- Drives a ribbed belt from a 1,150 W motor at 1,400 rpm. The driven pulley is 200 mm across and should turn at 300 to 350 rpm.
- Heights are from the motor's face. The belt has 12 ribs of PJ section and its middle runs at 29.
- Motor shaft: 19 mm across, 40 mm long, with a shoulder at 0, a 6 mm key standing 2.5 mm proud, and an M6 thread in its end.
- A fixed deck covers heights 4 to 9. The shaft passes it through a slot 40 mm wide.
- Belt pull about 650 N; dry, but with some damp air.
- 300 pieces a year.

For 320 rpm the diameter must be 200 x 320 / 1,400 = 46 mm. That is too wide for the 40 mm slot, so the rim stays above the deck, from 14 to 44, and a 33 mm nose reaches down to the motor's shoulder. The nose clears the slot by 3.5 mm on each side.

Each groove meets the belt over four times as often as one on the large pulley, so I choose C45 steel for wear and blacken it against damp. It is turned from bar with 12 PJ grooves.

The keyway is broached right through, 6.1 mm wide, so that the pulley slides over its key. It leaves 3.8 mm of wall at its corners in the nose. The pulley ends 4 mm beyond the shaft, so a washer and an end screw clamp it against the shoulder.

The model, in CadQuery:

```python
"""Small pulley. z = 0 is the middle of the belt, 29 above the motor's face."""

from math import radians, tan
import cadquery as cq

BRIDGE_TOP = 366
BRIDGE_T = 5
MOTOR_SHAFT = 19
SLIDE_T = 4
MOTOR_Z = BRIDGE_TOP - BRIDGE_T - SLIDE_T
SMALL_D = 46
RIM_W = 30
BELT_Z = 386
RIBS, RIB_PITCH, GROOVE_DEPTH, GROOVE_ROOT, GROOVE_ANGLE = 12, 2.34, 2.1, 0.4, 40  # ISO 9982 PJ
GROOVES = [(k - (RIBS - 1) / 2) * RIB_PITCH for k in range(RIBS)]
NOSE_D = 33
SMALL_FOOT = MOTOR_Z - BELT_Z  # the small pulley sits on the motor shaft's shoulder
KEYWAY = 2.8
KEYWAY_W = 6.1


def revolved(*points):
    """A round body, from its half section as (r, z)."""
    return cq.Workplane("XZ").polyline(points).close().revolve(360, (0, 0, 0), (0, 1, 0))


def vees(r, depth):
    """The belt's ribs at a pulley's rim, as (r, z)."""
    half = lambda down: GROOVE_ROOT / 2 + (GROOVE_DEPTH - down) * tan(radians(GROOVE_ANGLE / 2))
    return [(r - down, z + s * half(down)) for z in GROOVES for down, s in ((0, -1), (depth, -1), (depth, 1), (0, 1))]


r, half, bore = SMALL_D / 2, RIM_W / 2, MOTOR_SHAFT / 2
pulley = revolved(
    (bore, SMALL_FOOT),
    (NOSE_D / 2, SMALL_FOOT),
    (NOSE_D / 2, -half),
    (r, -half),
    *vees(r, GROOVE_DEPTH),
    (r, half),
    (bore, half),
)
keyway = cq.Workplane("XY").box(bore + KEYWAY, KEYWAY_W, 2 * RIM_W, centered=(False, True, True))

result = pulley.cut(keyway)
```
